A robot's upper arm has a frame with one plate behind and a ring at its foot, which holds a rotary unit 64 mm across on the arm's centre line. This part closes the open front, so that the ring can't nod. Down from the shoulder's roll axis: the shoulder's housing turns within 46 mm, the unit with its plug begins at 104, and a cable crosses at 91. The plate's inner face is 33 mm behind the centre line, with holes for M5 screws from behind at 56 and 73. The ring's front edge is 33 mm ahead and 24 wide, with M3 threads at 164, 7 mm to each side. The arm's cover leaves 41 mm ahead of the centre line at the foot. Under the ring turns the elbow's disc, 87 mm across, with its top at 169.5. The elbow below loads the ring with up to 30 N m fore and aft. Make 300 a year.

With plate and stay 72 mm apart, 30 N m becomes a push and pull of 417 N. The stay takes its half down the front and over the top of the unit to the plate, so it is an L, cut from 24 mm 7075 as one outline from one side.

The front leg is 6 mm thick and passes the unit with 1 mm of air. The crossing arm starts 50 mm below the roll axis, clear of the turning housing. It is 14 mm deep in front and 29 at the plate, where its moment is largest: 417 × 0.072 = 30 N m, or about 1.8 kN on each of two M5 screws 17 mm apart. Below it, room is left for the cable.

At the foot the leg thins to 3.5 mm, so that the M3 heads stay under the cover. The end holes are drilled in a jig.

CAD program (build123d, mm):

```python
"""Upper arm stay."""

import math
from build123d import *

def outline(corners):
    """A face through the corners (u, v) or (u, v, radius)."""
    points, ends, edges = [Vector(*c[:2]) for c in corners], [], []
    for k, (corner, p) in enumerate(zip(corners, points)):
        a, b = (points[k - 1] - p).normalized(), (points[(k + 1) % len(points)] - p).normalized()
        r, half = corner[2] if len(corner) > 2 else 0, math.radians(a.get_angle(b)) / 2
        ends.append((p + a * (r / math.tan(half)), p + (a + b).normalized() * (r / math.sin(half) - r), p + b * (r / math.tan(half))))
    for (start, middle, end), following in zip(ends, ends[1:] + ends[:1]):
        edges += [Edge.make_three_point_arc(start, middle, end)] if (end - start).length > 1e-6 else []
        edges += [Edge.make_line(end, following[0])] if (following[0] - end).length > 1e-6 else []
    return Face(Wire(edges))


def point(axis, spot, level):
    """Sketches across x are drawn in (y, z), across y in (x, z) and across z in (x, y)."""
    return Vector(*{"x": (level, *spot), "y": (spot[0], level, spot[1]), "z": (*spot, level)}[axis])


def prism(axis, sketch, start, end):
    plane = {"x": Plane.YZ.offset(start), "y": Plane.XZ.offset(-start), "z": Plane.XY.offset(start)}[axis]
    return Solid.extrude(sketch.moved(plane.location), point(axis, (0, 0), end - start))


def pad(axis, sketch, start, end):
    add(prism(axis, sketch, start, end))


def rounds(axis, spots, d, start, end):
    return [Solid.make_cylinder(d / 2, abs(end - start), Plane(point(axis, spot, start), z_dir=point(axis, (0, 0), end - start))) for spot in spots]


def holes(axis, spots, d, start, end):
    add(rounds(axis, spots, d, start, end), mode=Mode.SUBTRACT)


CLEAR = {2: 2.4, 2.5: 2.9, 3: 3.4, 4: 4.5, 5: 5.5, 6: 6.6, 8: 9}            # clearance holes
OUT = 8.5
BRACKET = 6.5
ARM_FACE, ARM_PLATE = 33, 6     # from the centre line to the plate's inner face and to the ring's front edge; thickness of plate and leg
TWIST_Z = -169.5
STAY_TOP = -50
STAY_FOOT = 3.5
STAY_SCREWS, STAY_FOOT_SCREWS = [(0, -56), (0, -73)], [(x, TWIST_Z + OUT - BRACKET / 2) for x in (-7, 7)]

front, foot = -ARM_FACE - ARM_PLATE, TWIST_Z + OUT - BRACKET - 1
with BuildPart() as part:
    pad("x", outline([(ARM_FACE, STAY_TOP), (front, STAY_TOP, 12), (front, foot + 16), (-ARM_FACE - STAY_FOOT, foot + 10, 8), (-ARM_FACE - STAY_FOOT, foot), (-ARM_FACE, foot),
                      (-ARM_FACE, STAY_TOP - 14, 8), (-8, STAY_TOP - 14, 20), (14, STAY_TOP - 29, 6), (ARM_FACE, STAY_TOP - 29)]), -12, 12)
    holes("y", STAY_SCREWS, 5, ARM_FACE, ARM_FACE - 15)
    holes("y", STAY_FOOT_SCREWS, CLEAR[3], -ARM_FACE, front)

result = part.part
```
